Trailer mounts are never quite in line, so the damper's front eye needs something that gives between its ring and its bolt sleeve.

The ring is steel: 19 mm bore, 25 mm outside, 16 mm wide, with 0.8 mm chamfers on all edges. The sleeve is 15 mm outside and 37.5 mm long, centred in the ring. The piece is pressed into the ring first and the sleeve is then pressed through it. Nothing else holds the three together, so it must not creep out sideways.

Load across the bolt is 3,200 N one way and 2,300 N the other, with small tilts and knocks. Spray and salt, -20 to +50 °C. Faces up to 25 mm across are allowed. Make it for 100,000 a year.

Only 2 mm is left between ring and sleeve, and the load over 15 × 16 mm is 13 MPa. That is high for rubber, so I choose a hard natural rubber, 80 Shore A, and accept that its life must be proved by test.

Friction holds the sleeve, so the bush is moulded oversize: 19.4 mm outside and 14.6 mm inside. Its free wall of 2.4 mm is squeezed to 2 mm, or 17%.

A collar on each side, 22 mm across and 1.5 mm thick, stops it creeping out of the ring. The groove between the collars has the ring's chamfers but is narrower than the ring, so the collars lie flat on its faces once the rubber is squeezed. They stand only 1.3 mm above the groove, small enough to strip from a compression mould and to push through the ring. Their outer edges are rounded to 1 mm.

Rubber keeps its volume, so a wall squeezed from 2.4 to 2 mm grows longer by 2.4 / 2 = 1.2. A 16 mm groove would become about 19.2 mm, and each collar would stand up to 1.6 mm off the ring and let the bush shift by that much. So the groove is moulded 16 / 1.2 = 13.3 mm wide, and grows to the ring's 16 mm as the sleeve goes in. Until then it is 2.7 mm short, so the bush is drawn through the ring until the far collar is out. The sleeve follows from the same side, so that it pushes this collar outward and not back into the ring.

The part in FreeCAD (millimetres):

```python
"""Eye bush. Drawn free. Its groove has the ring's own chamfers, and grows to the ring's width when the wall is squeezed."""

import FreeCAD as App
import Part
from FreeCAD import Vector

RING_D, RING_W, RING_EDGE = 25, 16, 0.8
RING_BORE = 19
COLLAR_D, COLLAR_T, COLLAR_R = 22, 1.5, 1
BUSH_SQUEEZE = 0.4  # on the rubber's outside and on its bore
GROOVE_W = RING_W / 1.2  # the wall grows longer by 1.2 when it is squeezed from 2.4 to 2
SLEEVE_D = 15


def circle_edges(shape):
    return [e for e in shape.Edges if isinstance(e.Curve, Part.Circle)]


ring_base = Vector(0, 0, -GROOVE_W / 2)
ring = Part.makeCylinder(RING_D / 2, GROOVE_W, ring_base).cut(
    Part.makeCylinder((RING_BORE + BUSH_SQUEEZE) / 2, GROOVE_W, ring_base)
)
ring = ring.makeChamfer(RING_EDGE, circle_edges(ring))

length = GROOVE_W + 2 * COLLAR_T
bush = Part.makeCylinder(COLLAR_D / 2, length, Vector(0, 0, -length / 2))
bush = bush.makeFillet(COLLAR_R, circle_edges(bush))
bore = Part.makeCylinder((SLEEVE_D - BUSH_SQUEEZE) / 2, length + 2, Vector(0, 0, -length / 2 - 1))

result = bush.cut(ring).cut(bore)
Part.show(result)
```
